A coolant main of 316 tube, 100 mm outside with a 3.5 mm wall, needs a joint that opens for service and stays rigid under the pipe's weight. This part is one half of it. From the joint plane, the other half has a flat face out to 121 mm diameter and a recess 108 mm across and 5 mm deep. In the recess lies a rubber ring, 97.4 to 107.6 mm across and 2 mm thick, to be squeezed by 20%. The clamp's groove takes 6.5 mm of this half at 121 mm diameter, widens inward at 20° to 113 mm diameter, and the clamp reaches 13 mm back. The tube may start up to 35 mm back. Rated pressure is 10 bar; 800 a year.

To stay rigid, the halves should meet on metal and leave the rubber only to seal. A spigot 107.8 mm across enters the 108 mm recess and centres the joint. It is 3.4 mm long, which leaves 5 - 3.4 = 1.6 mm for the 2 mm ring: a 20% squeeze however hard the clamp is tightened. Outside the spigot, the flat face out to 121 mm lands on the other half.

The rim is 6.5 mm thick with a 20° back for the clamp. Behind it the hub is 108 mm across, 2.5 mm inside the clamp's mouth all round. It runs to 22 mm, narrows to the tube's 100 mm, and ends at 30 mm with a short length at tube thickness for the butt weld.

It is turned from 316, with face, spigot and 93 mm bore in one chucking so that they run true.

CAD program (FreeCAD, mm):

```python
"""I-line male."""

from math import radians, tan
import FreeCAD as App
import Part
from FreeCAD import Vector

T100_OD, T100_WALL = 100, 3.5
BEVEL = 20
GAP = 1.6
ILINE_OD, ILINE_FACE = 108, 121  # hub and face of the interlocking ferrules
ILINE_L, ILINE_HUB_L, ILINE_RIM, RECESS, RECESS_D = 30, 22, 6.5, 5, 108

# The faces of a pair close metal to metal, which fixes the gasket's squeeze.
r, nose = T100_OD / 2 - T100_WALL, RECESS - GAP

profile = [
    Vector(r, 0, -nose),
    Vector(RECESS_D / 2 - 0.1, 0, -nose),
    Vector(RECESS_D / 2 - 0.1, 0, 0),
    # clamp lip, from the edge of its face at z = 0 over the bevel to the neck
    Vector(ILINE_FACE / 2, 0, 0),
    Vector(ILINE_FACE / 2, 0, ILINE_RIM),
    Vector(ILINE_OD / 2, 0, ILINE_RIM + (ILINE_FACE - ILINE_OD) / 2 * tan(radians(BEVEL))),
    Vector(ILINE_OD / 2, 0, ILINE_HUB_L),
    Vector(T100_OD / 2, 0, ILINE_HUB_L + 2),
    Vector(T100_OD / 2, 0, ILINE_L),
    Vector(r, 0, ILINE_L),
]

face = Part.Face(Part.makePolygon(profile + [profile[0]]))
result = face.revolve(Vector(0, 0, 0), Vector(0, 0, 1), 360)
Part.show(result)
```
